Rollers that steady a lift carriage sideways would wear grooves into its aluminium columns. Each column needs a running surface for them.

- Column: 6063-T6, 3,720 mm long. Its inner face has a slot 19 mm wide with a floor 1.5 mm below the face. Two lips, 15 mm apart, overhang it with their undersides 0.5 mm above the face. A web stands behind the slot's middle. Beside it, 3 mm off the middle line and 12 mm above the column's lower end, the slot's floor has a tapped M3 hole.
- Rollers: steel cylinders 19 mm in diameter and 11 mm wide, which run between the lips on the slot's middle line.
- The surface must lie flush with the column's face.
- Load: 330 N on one roller, if the fork stalls against a rack.
- Travel: nearly the whole height, many times an hour.
- Halls from 0 to 40 °C, assembled at about 20.
- The surface must be replaceable on site.
- Quantity: 400 a year.

The roller makes a line contact: 0.418 x √(330 x 206,000 / (11 x 9.5)) is about 340 MPa in a stall, and the rollers run on it all day. Hardened, tempered spring-steel strip takes that, and it is sold at 18 x 1.5 mm with dressed edges. It is cut to length and oiled, with no grinding.

At 18 mm wide it has 0.5 mm of play on each side in the slot, and the lips still cover its edges. At 1.5 mm thick it lies flush.

Steel and aluminium part by about 11.5 x 10⁻⁶ x 3,710 x 20 = 0.85 mm between assembly and either extreme. Screws along the strip would make it buckle or drag. It therefore has a single 3.4 mm hole, 7 mm from its lower end, for one M3 screw. The hole sits 3 mm off the middle.

At 3,710 mm the strip is 10 mm shorter than the column and can grow freely. It comes out at the top only, as the column's seat blocks the slot's lower end. The carriage hangs by its belts from the mast's head, so to replace the strip, first lower the carriage onto its buffers. Then unclamp the belts, take the head off the columns, take out the screw and draw the strip up from the slot, bending it over where the roof is low.

The part in CadQuery (millimetres):

```python
"""Side track."""

import cadquery as cq

CLEAR = {3: 3.4, 4: 4.5, 5: 5.5, 6: 6.6, 8: 9, 10: 11, 12: 13.5}

COLUMN_Y = (298, 350)
COLUMN_Z = (200, 3920)
TRACK_LENGTH = 3710
SIDE_TRACK_X, SIDE_TRACK_Z, SIDE_TRACK_W, SIDE_TRACK_T = 298, sum(COLUMN_Z) / 2, 18, 1.5
SIDE_TRACK_SCREW = (295, COLUMN_Y[0], COLUMN_Z[0] + 12)  # the column's tapped hole, beside the web behind the slot


def make_side_track():
    x, _, z = SIDE_TRACK_SCREW
    hole = (
        cq.Workplane("XZ")
        .moveTo(x - SIDE_TRACK_X, z - SIDE_TRACK_Z)
        .circle(CLEAR[3] / 2)
        .extrude(SIDE_TRACK_T, both=True)
    )
    return cq.Workplane("XY").box(SIDE_TRACK_W, SIDE_TRACK_T, TRACK_LENGTH).cut(hole)


result = make_side_track()
```
